- Seals 1.2 MPa water where a turning pipe end enters a fixed housing, and keeps leakage out of the gear chamber below.
- Datum: upper face of the ball bearing, z = 0; its outer ring is 78 mm across and must be kept in place.
- Turning nose: 55.8 mm across, z 5.5 to 17.7. A nut on the same shaft, 70 mm across, fills z 0 to 5.
- Housing: 78 mm bore, ending in a flat face at z 15; a drain leaves it at z 11.3.
- The fixed pipe above has an 80 mm recess with its floor at z 18.1 and is to be centred by this part. A face O-ring, up to 67 mm across, seals against it there.
- Motion: slow, less than two turns a minute, both ways.
- Needed: 2,000 a year.

Two seals need a drained space between them: once the water seal wears, leakage must have an easier way out than into the grease. The 3 mm O-ring sits at z 13 to 17, squeezed 17% on the nose. A 2 mm guard ring sits below it at z 7 to 9.6. Between them, two 1.5 mm weep holes lead to a gutter around the outside, level with the housing's drain. Another 2 mm ring below the gutter seals the housing bore.

A flange just under 80 mm across rests on the housing face and centres the pipe. Water pushes it down with up to 1.2 × π/4 × (67² − 56²) = 1.3 kN, which that face takes instead of the bearing. The skirt is bored to 72 mm to clear the nut and ends 0.1 mm above the bearing.

Brass runs well beside a wet stainless nose and cuts cleanly. Register, bore and grooves are turned in one chucking, so they are concentric; the weep holes are drilled in a jig.

The model, in build123d:

```python
"""Seal ring. Sits on the housing by its flange, which centres the riser; carries the swivel's O-rings and keeps the upper bearing in."""

import math
from build123d import *

BEARING_OD = 78
NOSE_D = 56
NUT_Z = 60
SEAL_H, SEAL_SKIRT_D, SEAL_SKIRT_H = 18, 72, 6
SEAL_GROOVE_D, SEAL_GROOVE_Z, SEAL_GROOVE_W = 60.8, 13, 4
GUARD_GROOVE_D, SKIRT_GROOVE_D, GUARD_GROOVE_Z, GUARD_GROOVE_W = 59.2, 74.6, 7, 2.6
WEEPS, WEEP_D, WEEP_Z, GUTTER_D, GUTTER_W = 2, 1.5, 11.3, 76, 2  # in the seal ring
SEAL_FLANGE_D, SEAL_PLAY = 80, 0.1  # the play lies over the bearing and under the riser
HOUSING_Z1 = 75
LOW = (Align.CENTER, Align.CENTER, Align.MIN)
HIGH = (Align.CENTER, Align.CENTER, Align.MAX)


def polar(radius, angle):
    return radius * math.cos(math.radians(angle)), radius * math.sin(math.radians(angle))


def outline(points, plane=Plane.XZ):
    """A flat face through the corners; on Plane.XZ they are radius and height of a turned piece."""
    return Face(Wire.make_polygon([plane.from_local_coords(p) for p in points]))


def facing(origin, normal):
    return Plane(origin=origin, z_dir=normal)


def drilled(plane, d, depth):
    """Cuts a hole from the plane, against its normal."""
    with Locations(plane):
        Cylinder(d / 2, depth, align=HIGH, mode=Mode.SUBTRACT)


def groove_cut(inner_d, z, width):
    revolve(outline([(inner_d / 2, z), (inner_d, z), (inner_d, z + width), (inner_d / 2, z + width)]), mode=Mode.SUBTRACT)


def groove_in(outer_d, z, width):
    with Locations((0, 0, z)):
        Cylinder(outer_d / 2, width, align=LOW, mode=Mode.SUBTRACT)


SEAL_OUTSIDE = [(BEARING_OD / 2 - 0.53, SEAL_PLAY), (BEARING_OD / 2 - 0.03, SEAL_PLAY + 0.5), (BEARING_OD / 2 - 0.03, HOUSING_Z1 - NUT_Z),
                (SEAL_FLANGE_D / 2 - 0.04, HOUSING_Z1 - NUT_Z), (SEAL_FLANGE_D / 2 - 0.04, SEAL_H - 0.5), (SEAL_FLANGE_D / 2 - 0.54, SEAL_H)]
SEAL_INSIDE = [(SEAL_SKIRT_D / 2, SEAL_PLAY), (SEAL_SKIRT_D / 2, SEAL_SKIRT_H), (NOSE_D / 2 + 0.5, SEAL_SKIRT_H), (NOSE_D / 2, SEAL_SKIRT_H + 0.5), (NOSE_D / 2, SEAL_H)]
WEEP_SEATS = [facing((*polar(BEARING_OD / 2, 360 * k / WEEPS), WEEP_Z), (*polar(1, 360 * k / WEEPS), 0)) for k in range(WEEPS)]

with BuildPart() as ring:
    revolve(outline(SEAL_OUTSIDE + SEAL_INSIDE[::-1]))
    groove_in(SEAL_GROOVE_D, SEAL_GROOVE_Z, SEAL_GROOVE_W)
    groove_in(GUARD_GROOVE_D, GUARD_GROOVE_Z, GUARD_GROOVE_W)
    groove_cut(SKIRT_GROOVE_D, GUARD_GROOVE_Z, GUARD_GROOVE_W)
    groove_cut(GUTTER_D, WEEP_Z - GUTTER_W / 2, GUTTER_W)
    for seat in WEEP_SEATS:
        drilled(seat, WEEP_D, BEARING_OD / 4)

result = ring.part
```
